In a buoy's battery hold-down, a beam must press near the middle of a battery through a rubber pad, 90 x 30 mm and 25 mm thick, that is squeezed by 6 mm and pushes back with about 1.3 kN. The aluminium plate above has its underside 49 mm over the battery's top, and two side beams, whose facing sides are 320 mm apart, close the frame. Weight counts, since everything here sits above the batteries, and 200 are needed a year.

The squeezed pad takes 19 of the 49 mm, so the beam is 30 mm high, and the pad's 30 mm width suggests a square. A solid bar would weigh four times as much as a tube with 2 mm walls, for no use.

Even without help from the plate, the tube is stiff enough. Supported at its ends, it sees 1300 x 320 / 4 = 104 N m at mid-span; with 1961 mm³ that is 53 MPa. It bends by about 0.4 mm, little against the pad's 6 mm. Beside a weld, 6061-T6 softens to a yield of about 100 MPa, which still covers that.

It is sawn square to 320 mm from stock tube and has no holes. The ends butt against the side beams and are welded there, as the top is to the plate.

CAD program (build123d, mm):

```python
"""Cross presser."""

from build123d import *

TIE_Y = 175
TIE_POST = 22
POST_HOLE = TIE_POST + 1
POST_LEAD_IN = 0.5
PRESSER = 30
PRESSER_WALL = 2
CROSS_L = 2 * TIE_Y - PRESSER
FLIP = Rot(180, 0, 0)
length = CROSS_L
holes = ()

with BuildPart() as tube:
    with BuildSketch(Plane.YZ):
        Rectangle(PRESSER, PRESSER)
        Rectangle(PRESSER - 2 * PRESSER_WALL, PRESSER - 2 * PRESSER_WALL, mode=Mode.SUBTRACT)
    extrude(amount=length / 2, both=True)
    for x in holes:
        with Locations(Pos(x, 0, -PRESSER / 2) * FLIP):
            CounterSinkHole(POST_HOLE / 2, POST_HOLE / 2 + POST_LEAD_IN, counter_sink_angle=90)

result = tube.part
```
